Operators look down into a feeding cell to check its stock, and pour springs into two hoppers without opening the guard. This part is the rear half of the roof. Datum: the frame's rear outer edge, at mid-width.

- It rests on 60 mm rails: one centred at x = 30, two at y = ±525, and one at x = 850 that it shares with the front half.
- Hopper mouths, 298 mm inside, are centred at x = 375, y = -295 and 215, 70 mm below. From each a 96 mm neck leads to a separator, which runs 310 to 480 mm below the sheet.
- An operator box stands across the joint: one M6 at x = 790, y = -525, and a cable at x = 792, y = -425.
- Aluminium frame, 10 to 35 °C.
- Quantity: 20 a year.

Seeing the stock from above calls for a clear sheet, so this is 5 mm acrylic, laser cut. It measures 849.5 x 1,110 mm and ends 0.5 mm short of the shared rail's middle, which leaves a gap for the front half.

Two groups of holes serve the hoppers, each of 19 round holes of 30 mm, in a hexagon at 36 mm pitch. Their centres lie 39 mm from those of the mouths, so the farthest edge is 126 mm out and still inside the 149 mm radius. Spilled springs fall into the hopper; those that stay on the 6 mm webs are brushed in. A single 175 mm opening over each hopper would also let in an arm, up to the shoulder: ISO 13857 asks for 850 mm to moving parts behind a hole of 40 to 120 mm, such as the neck, and the separators start at 310 mm, which is 540 mm short. The 30 mm holes pass the springs and need only 120 mm.

Acrylic grows more than the frame. Over the 1,050 mm between the side screws and 25 °C, the difference is about 1.2 mm. The M6 screws therefore pass through 8 mm holes, which give a pair up to 2 mm, and washers cover the holes at the rails. Six screws hold the sheet to the rails and a seventh shares the box's foot. A 10 mm hole passes the cable.

The part in OpenSCAD (millimetres):

```openscad
// Rear roof. The origin lies 2750 forward of the brief's datum, so x here is the brief's x less 2750; z = 0 is the underside, on the rails.

$fn = 96;

PROFILE = 60;
HALF = PROFILE / 2;
REAR_X = -2720;
WALL_X = -1080;
SIDE_Y = 525;
MIDDLE_X = (REAR_X + WALL_X) / 2;
ROOF_T = 5;
FILLING_AT = [[-2400, -265], [-2400, 245]];
FILLING_D = 30;  // small enough to keep an arm from the separators
FILLING_PITCH = 36;
FILLING_HOLES = [
    for (at = FILLING_AT, i = [-2:2], j = [-2:2])
        if (abs(i + j) < 3)
            at + FILLING_PITCH * [i + j / 2, j * sqrt(3) / 2]
];  // a hexagon of 19 over each hopper
BOX_AT = [-1923, -500];
BOX_SCREWS = [[-37, -25], [37, -25]];
BOX_LEAD = BOX_AT + [-35, 75];  // where its cable goes through the roof
BOX_LEAD_D = 10;
ROOF_PLAY = 8;
REAR_ROOF_SCREWS = [for (x = [-2520, -2110], y = [-SIDE_Y, SIDE_Y]) [x, y]];
END_ROOF_SCREWS = [for (y = [-210, 210]) [REAR_X, y]];

// A rectangle with round corners.
module panel(x0, x1, y0, y1, radius = 2) {
    offset(r = radius)
        offset(delta = -radius)
            translate([x0, y0])
                square([x1 - x0, y1 - y0]);
}

// Like holes, one at each spot.
module holes(spots, d) {
    for (p = spots)
        translate(p)
            circle(d = d);
}

linear_extrude(height = ROOF_T)
    difference() {
        panel(REAR_X - HALF, MIDDLE_X - 0.5, -SIDE_Y - HALF, SIDE_Y + HALF);
        holes(FILLING_HOLES, FILLING_D);
        holes([BOX_LEAD], BOX_LEAD_D);
        holes(concat(REAR_ROOF_SCREWS, END_ROOF_SCREWS, [BOX_AT + BOX_SCREWS[0]]), ROOF_PLAY);
    }
```
